- One link of a crawler track for a 3.5 kg model excavator. Builders join 48 into each loop by hand, without separate pins, and can open it again.
- Pitch: 11.85 mm between hinge lines. Take the hinge line as datum.
- Sprocket: 10 teeth, 5.6 mm thick, centred on the track. Each tooth gap has a round seat of 2.15 mm radius that pulls on the link at its hinge line. Between two hinges, a tooth reaches 2.8 mm outward of the line that joins them.
- Rollers 10 mm wide, also centred, run on the inside of the track, 2 mm from the line between its hinges, and need a smooth path.
- The chassis stands close beside the track: keep the link under 40 mm wide.
- Pull: 14 N when the track jams. Floors and carpet, dry.
- 1.92 million a year.

At nearly two million a year and with no loose pins, the hinge has to be moulded in. Each link has a knuckle of 2 mm radius on its hinge line, which also sits in the sprocket's seat. A 2.2 mm stub at each end of the knuckle takes the ears of the next link.

The ears, 1.4 mm thick, must spread 0.9 mm to pass the stubs. They stand free of the tread plate, so about 7.6 mm of length can bend: roughly 3% strain, which acetal takes. Chamfers on ear and stub start the snap. A jammed track puts 7 N on each ear, under 3 MPa in its ring.

Two runners carry the rollers. They stand 6.4 mm apart, so they also guide the 5.6 mm sprocket.

The tread plate is 38 mm wide and 1.6 mm thick, notched over the hinges so that the track can bend. Pointed ribs 1.8 mm high stiffen it and grip carpet. Two 4.9 mm holes go through the plate.

The model, in CadQuery:

```python
"""Track link. Its knuckle lies on the y axis with a stub at each end. Its ears crank out from the knuckle, stand free of the plate, and spring over the stubs of the next link."""

import math
import cadquery as cq

GRID = 8.0
HOLE_D = 4.9
DRAFT = 0.6
SLOPE = math.tan(math.radians(DRAFT))
LINK_PITCH = 11.85
LINK_W = 38.0
LINK_UNDER, LINK_PLATE, LINK_HIGH, LINK_GAP = 3.2, 1.6, 6.6, 0.35
GROUSER_W, GROUSER_BEND, GROUSER_POINT = 1.2, 11.0, 18.4  # the last two from the middle of the track
KNUCKLE_R, KNUCKLE_END, STUB_D, STUB_LONG, LINK_PLAY = 2.0, 8.6, 2.2, 1.1, 0.2
EAR_T, EAR_R, EAR_ROOT, EAR_LEAD = 1.4, 2.15, 4.2, 0.5  # an ear springs from its root; its ring has a lead-in
RUNNER_Y, RUNNER_T = 3.2, 1.6


def link_plate():
    """The tread plate of a link in plan: notched over the hinge at each end."""
    x0, x1, y, deep, ear = LINK_GAP, LINK_PITCH - LINK_GAP, LINK_W / 2, KNUCKLE_R + 0.3, KNUCKLE_END + EAR_T + 2 * LINK_PLAY
    half = [(LINK_PITCH - deep, ear), (x1, ear), (x1, y), (x0, y), (x0, ear), (deep, ear)]
    return half + [(x, -y) for x, y in half[::-1]]


def pointed(x, y):
    return [(x, -GROUSER_BEND), (x, GROUSER_BEND), (0, y), (-x, GROUSER_BEND), (-x, -GROUSER_BEND), (0, -y)]


top, near, flat = LINK_UNDER + LINK_PLATE, KNUCKLE_R + 0.3, KNUCKLE_R - 0.01
inner, outer, stub_end = KNUCKLE_END + LINK_PLAY, KNUCKLE_END + LINK_PLAY + EAR_T, KNUCKLE_END + STUB_LONG
stub = [(KNUCKLE_R, KNUCKLE_END), (STUB_D / 2, KNUCKLE_END), (STUB_D / 2, stub_end - 0.4), (STUB_D / 2 - 0.4, stub_end), (0, stub_end)]
runner = [(0, -flat), (LINK_PITCH - near - 0.3, -flat), (LINK_PITCH - near - 0.3, LINK_UNDER), (near, LINK_UNDER), (near, flat), (0, flat)]
crank = [(0, KNUCKLE_END - EAR_T), (EAR_ROOT - 1, KNUCKLE_END - EAR_T), (EAR_ROOT, inner - 0.6), (EAR_ROOT, outer), (EAR_ROOT - 0.6, outer), (near + 0.1, KNUCKLE_END), (0, KNUCKLE_END)]
arm = [(EAR_ROOT, -flat), (LINK_PITCH - 1.4, -0.8), (LINK_PITCH - 1.4, 0.8), (EAR_ROOT, flat)]
hole = (STUB_D + LINK_PLAY) / 2
ring = [(hole, inner), (EAR_R - EAR_LEAD, inner), (EAR_R, inner + EAR_LEAD), (EAR_R, outer), (hole, outer)]

part = (
    cq.Workplane("XY", origin=(0, 0, -flat))
    .polyline(crank).close()
    .extrude(flat + LINK_UNDER)
    .mirror("XZ", union=True)
)
part = part.cut(
    cq.Workplane("XY", origin=(0, 0, flat)).box(near, LINK_W, LINK_UNDER - flat, centered=(False, True, False))
)
part = part.union(cq.Workplane("XY", origin=(0, 0, LINK_UNDER)).polyline(link_plate()).close().extrude(LINK_PLATE))
part = part.union(
    cq.Workplane("XY")
    .polyline([(r, -y) for r, y in stub[::-1]] + stub).close()
    .revolve(360, (0, 0, 0), (0, 1, 0))
)
for side in (1, -1):
    part = part.union(
        cq.Workplane("XZ", origin=(0, side * (RUNNER_Y + RUNNER_T / 2), 0))
        .polyline(runner).close()
        .extrude(RUNNER_T / 2, both=True)
    )
    part = part.union(
        cq.Workplane("XZ", origin=(0, side * (inner + outer) / 2, 0))
        .polyline(arm).close()
        .extrude(EAR_T / 2, both=True)
    )
    part = part.union(
        cq.Workplane("XY", origin=(LINK_PITCH, 0, 0))
        .polyline([(r, side * y) for r, y in ring]).close()
        .revolve(360, (0, 0, 0), (0, 1, 0))
    )

# grousers: a pointed frame round the two holes, and a bar at each corner
frame = (
    cq.Workplane("XY", origin=(LINK_PITCH / 2, 0, top))
    .polyline(pointed(LINK_PITCH / 2 - near - 0.2, GROUSER_POINT)).close()
    .polyline(pointed(LINK_PITCH / 2 - near - 0.2 - GROUSER_W, GROUSER_POINT - 2 * GROUSER_W)).close()
    .extrude(LINK_HIGH - top)
)
bars = (
    cq.Workplane("XY", origin=(LINK_PITCH / 2, 0, top))
    .rarray(LINK_PITCH - 2 * LINK_GAP - GROUSER_W, GROUSER_BEND + LINK_W / 2, 2, 2)
    .rect(GROUSER_W, LINK_W / 2 - GROUSER_BEND)
    .extrude(LINK_HIGH - top)
)
part = part.union(frame).union(bars)

deep = LINK_HIGH - LINK_UNDER
for side in (1, -1):
    part = part.cut(
        cq.Workplane(
            obj=cq.Solid.makeCone(
                HOLE_D / 2, HOLE_D / 2 + SLOPE * deep, deep, pnt=cq.Vector(LINK_PITCH / 2, side * GRID, LINK_UNDER)
            )
        )
    )

result = part
```
